For service, a fitter drops a 20 mm steel pin through a hole in a machine slide and into a fixed block under it. The same pin sets the axis's encoder zero, so the block must take its exact place from the slide at assembly.

Needs, measured from the pin's axis and the top of the 25 mm steel base plate that the block stands on:
- The slide's underside passes 108 mm up.
- The base has a window that begins 37 mm to the left. Guide cars pass 45 mm behind.
- The base can be drilled, and is reached from below during assembly.
- The drive may push by mistake with 874 N, to left or right.
- Weld spatter and dust; 150 a year.

The block must reach close under the slide and stay adjustable until the pin has placed it. I make it 106 mm high, which leaves a 2 mm gap, so the pin is loaded almost in pure shear.

It is milled from S355 flat bar, 72 × 55 mm. The 72 mm lies along the travel, where the drive tips it, and ends 1 mm short of the window. A reamed 20 mm hole, 30 mm deep, takes the pin.

Two M10 threads in the underside, 46 mm apart, take screws through clearance holes in the base. The block shifts by about half a millimetre until they are tightened with the pin in. At 874 N the tipping moment is 874 × 0.107 = 94 Nm, or about 1.6 kN on the far screw, 59 mm from the tipping edge. The vertical corners are rounded to 8 mm, and both ends of the top are bevelled.

CAD program (FreeCAD, mm):

```python
"""X lock block."""

import FreeCAD as App
import Part
from FreeCAD import Vector

UP, DOWN = Vector(0, 0, 1), Vector(0, 0, -1)
BOTH = (-1, 1)
PITCH = {4: 0.7, 5: 0.8, 6: 1, 8: 1.25, 10: 1.5}  # ISO 261 coarse
LEAD_IN = 0.5
BLOCK_L, BLOCK_W, BLOCK_R, BLOCK_BEVEL = 72, 55, 8, (18, 11)
X_BLOCK_H = 106
LOCK_D, LOCK_DEPTH, BLOCK_SCREW_X = 20, 30, 23


def drill(part, at, into, d, depth, core, core_depth):
    """Cuts a hole and the deeper core hole of the drill that goes first."""
    part = part.cut(Part.makeCylinder(d / 2, depth, at, into))
    return part.cut(Part.makeCylinder(core / 2, core_depth, at, into))


def ream(part, at, into, d, depth):
    """Cuts a reamed hole with a lead-in."""
    core = d - (0.2 if d <= 12 else 0.25)
    part = drill(part, at, into, d, depth, core, depth + 1.5)
    return part.cut(Part.makeCone(d / 2 + LEAD_IN, d / 2, LEAD_IN, at, into))


def tap(part, at, into, d, depth):
    """Cuts a tapped hole. Its depth is that of its thread."""
    pitch = PITCH[d]
    core = round(d - pitch + 0.01, 1)
    return drill(part, at, into, d, depth, core, depth + 3 * pitch)


height = X_BLOCK_H

run, drop = BLOCK_BEVEL
post = Part.makeBox(BLOCK_L, BLOCK_W, height, Vector(-BLOCK_L / 2, -BLOCK_W / 2, 0))
upright = [e for e in post.Edges if abs(e.CenterOfMass.z - height / 2) < 0.001]
post = post.makeFillet(BLOCK_R, upright)

for i in BOTH:
    bevel = Part.makePolygon([
        Vector(i * (BLOCK_L / 2 - run), -BLOCK_W, height),
        Vector(i * BLOCK_L / 2, -BLOCK_W, height),
        Vector(i * BLOCK_L / 2, -BLOCK_W, height - drop),
        Vector(i * (BLOCK_L / 2 - run), -BLOCK_W, height),
    ])
    post = post.cut(Part.Face(bevel).extrude(Vector(0, 2 * BLOCK_W, 0)))

post = ream(post, Vector(0, 0, height), DOWN, LOCK_D, LOCK_DEPTH)
for i in BOTH:
    post = tap(post, Vector(i * BLOCK_SCREW_X, 0, 0), UP, 10, 20)

result = post.removeSplitter()
Part.show(result)
```
